- Holds the video antenna at a quadcopter's tail, and meets the ground first when the tail drops between the rear feet.
- Datum: craft centre at ground level, x forward, z up, in mm.
- Available to hold on to: two round pillars, 6 in diameter, at (−68, ±17), between plates at z 18 and z 38. The plates end at x −73, but notches in the middle take the lower one back to x −69 for y within ±9, and the upper one to x −68 for y within ±6.
- SMA bulkhead socket: 1/4-36 thread, hexagon 8 across flats below the panel, nut above. Its cable leaves below, toward a transmitter ahead of the pillars. It must not turn when the antenna is screwed on.
- The antenna weighs 10 g and should stand nearly upright when the craft leans 30° to 40° nose down.
- On level ground this part must not touch.
- Outdoor use with rough landings; 400 a year.

The pillars are enough to hold 10 g, so the mount needs no screws. Two sleeves with 5.8 mm bores grip the 6 mm pillars, and the plates above and below trap their 20 mm height. That calls for something elastic: TPU, injection moulded, which also lets the tail fold in a bad landing and spring back.

A 4.5 mm web joins the sleeves. Behind it a block 14 mm wide carries the socket on a 2.5 mm shelf with a 6.5 mm hole. The shelf leans back 28°, so the antenna is 2° to 12° off upright in fast flight. Under it an 8 mm wide pocket holds the hexagon's flats against turning, and opens downward and forward for the cable.

The skid is a tongue 7.5 mm wide that curves down and back from the block. It ends 1.5 mm above the ground, so the craft still stands on its own feet.

CAD program (OpenSCAD, mm):

```openscad
// Antenna mount. From the craft's origin: sleeves that grip the rear standoffs, the web between them, the socket's shelf and the tail skid.

$fn = 96;
eps = 0.01;

BOTTOM_Z = 15.5;
PLATE_T = 2.5;
BAY = 20;
ARM_Z = BOTTOM_Z + PLATE_T;
STANDOFFS = [[28.5, 9], [-28.5, 9], [-68, 17]];  // each also mirrored
STANDOFF_D = 6;
GRIP = 0.2;  // the soft sleeves' bores are this much smaller than the pillars
SOCKET_X = -74.5;
SOCKET_Z = 32.5;
ANTENNA_LEAN = 28;
SMA_HOLE = 6.5;
SMA_FLATS = 8;
SHELF_T = 2.5;
MOUNT_W = 14;
SKID_W = 7.5;
MOUNT_WALL = 1.9;
MOUNT_BORE = STANDOFF_D - GRIP;
MOUNT_WEB_T = 4.5;
SKID = [[-80, 28.5, 1], [-90, 26, 20], [-105, 15.5, 30], [-126, 1.5, 2], [-112, 1.5, 10], [-99, 5.5, 25], [-87, 14, 12], [-78, ARM_Z + 2, 1]];

function unit(v) = v / norm(v);

// Points of the arc of radius r that rounds corner p between its neighbours a and b.
function corner_arc(a, p, b, r, steps = 24) =
    let (
        u = unit(a - p),
        v = unit(b - p),
        half = acos(u * v) / 2,
        centre = p + unit(u + v) * r / sin(half),
        start = p + u * r / tan(half) - centre,
        from = atan2(start[1], start[0]),
        sweep = (cross(p - a, b - p) > 0 ? 1 : -1) * (180 - 2 * half)
    )
    [for (i = [0:steps]) let (t = from + sweep * i / steps) centre + r * [cos(t), sin(t)]];

// [x, z] of a point along the leaning shelf and up from its top.
function on_shelf(along, up = 0) = [
    SOCKET_X + along * cos(ANTENNA_LEAN) - up * sin(ANTENNA_LEAN),
    SOCKET_Z + along * sin(ANTENNA_LEAN) + up * cos(ANTENNA_LEAN)
];

module at_socket() {
    translate([SOCKET_X, 0, SOCKET_Z]) rotate([0, -ANTENNA_LEAN, 0]) children();
}

// An XZ profile, extruded evenly to both sides of the middle.
module upright(width) {
    rotate([90, 0, 0]) linear_extrude(width, center = true) children();
}

// A face through corners [x, y, radius].
module rounded(corners) {
    n = len(corners);
    xy = [for (c = corners) [c[0], c[1]]];
    polygon([for (i = [0:n - 1]) each corner_arc(xy[(i + n - 1) % n], xy[i], xy[(i + 1) % n], corners[i][2])]);
}

// Under the shelf, open below and toward the transmitter; its sides keep the socket from turning.
module socket_pocket() {
    rear = on_shelf(-0.6 * SMA_FLATS, -SHELF_T);
    front = on_shelf(0.6 * SMA_FLATS, -SHELF_T);
    low = ARM_Z - eps;
    upright(SMA_FLATS)
        polygon([[rear[0], low], [front[0] + (front[1] - low) * tan(ANTENNA_LEAN), low], front, rear]);
}

module sleeves_and_web() {
    x = STANDOFFS[2][0];
    y = STANDOFFS[2][1];
    translate([x, 0, ARM_Z]) linear_extrude(BAY) difference() {
        union() {
            square([MOUNT_WEB_T, 2 * y], center = true);
            for (side = [-1, 1]) translate([0, side * y]) circle(MOUNT_BORE / 2 + MOUNT_WALL);
        }
        for (side = [-1, 1]) translate([0, side * y]) circle(MOUNT_BORE / 2);
    }
}

module shelf() {
    front = on_shelf(7);
    rear = on_shelf(-8);
    upright(MOUNT_W) polygon([front, rear, [rear[0], ARM_Z], [front[0], ARM_Z]]);
}

difference() {
    union() {
        difference() {
            sleeves_and_web();
            // room for the socket's nut
            at_socket() translate([-15, -MOUNT_W / 2, 0]) cube([30, MOUNT_W, 10]);
        }
        shelf();
        upright(SKID_W) rounded(SKID);
    }
    socket_pocket();
    at_socket() translate([0, 0, -SHELF_T - eps]) cylinder(d = SMA_HOLE, h = SHELF_T + 2 * eps);
}
```
